A screwdriver bit, 4 mm in diameter, turns at 1,000 rpm and passes down into a vacuum chamber. Your part closes the chamber's top and seals on the bit with an O-ring 4 x 1.5.

The chamber has an M12 x 1 thread, 9 deep, in a top face 20 across. Take that face as datum. A plain washer, 9 across, with a spring under it, bears upward on your part's lower end, 7 below the face, with up to 7.4 N. The screwdriver's chuck turns 14 above the face.

Bits are changed from time to time by pushing them through, and the ring must stay in place in both directions. The bit may stand 0.1 mm off centre. Fitters tighten the part with a spanner. Quantity: 300 a year.

A closed groove inside the part, not an open recess under a washer, holds the ring when a bit goes through either way. The groove is 6.5 across and 2 wide. On a 4 mm bit that leaves 1.25 mm for a 1.5 mm ring, a squeeze of one sixth, which is light enough for a turning bit.

The bore is 4.5, so the bit has 0.25 a side and only the ring touches it at 0.1 off centre. The bore's upper mouth is chamfered to lead it in.

It is turned from brass C360, which cuts cleanly in small internal grooves and needs no coating. The M12 x 1 thread has a relief 2 long under the head, so that the head seats flat; sealant closes the thread. The head is 17 across and 3 high, with flats 15 apart, and stays 11 below the chuck.

The part in CadQuery (millimetres):

```python
"""Seal gland. The bit runs clear of its bore; its groove holds an O-ring 4 x 1.5 both ways and squeezes it by a sixth, and its thread is fitted with sealant."""

import cadquery as cq

LEAD_IN = 0.4
GLAND_THREAD, GLAND_L, GLAND_RELIEF, GLAND_HEAD, SEAL_GROOVE = 12, 7, (10.4, 2), 3, (6.5, (-5.5, -3.5))  # M12 x 1
GLAND_BORE = 4.5

r = GLAND_THREAD / 2
body = (
    cq.Workplane("XZ")
    .polyline([(0, -GLAND_L), (r - 0.7, -GLAND_L), (r, 0.7 - GLAND_L), (r, 0), (8.5, 0), (8.5, GLAND_HEAD), (0, GLAND_HEAD)])
    .close()
    .revolve(360, (0, 0, 0), (0, 1, 0))
)

relief = (
    cq.Workplane("XY", origin=(0, 0, -GLAND_RELIEF[1]))
    .circle(r)
    .circle(GLAND_RELIEF[0] / 2)
    .extrude(GLAND_RELIEF[1])
)
body = body.cut(relief)

body = (
    body.faces(">Z")
    .workplane(origin=(0, 0, GLAND_HEAD))
    .cskHole(GLAND_BORE, GLAND_BORE + 2 * LEAD_IN, 90)
)

low, high = SEAL_GROOVE[1]
groove = cq.Workplane("XY", origin=(0, 0, low)).circle(SEAL_GROOVE[0] / 2).extrude(high - low)
body = body.cut(groove)

flats = cq.Workplane("XY").pushPoints([(-8.25, 0), (8.25, 0)]).rect(1.5, 12).extrude(GLAND_HEAD)
result = body.cut(flats)
```
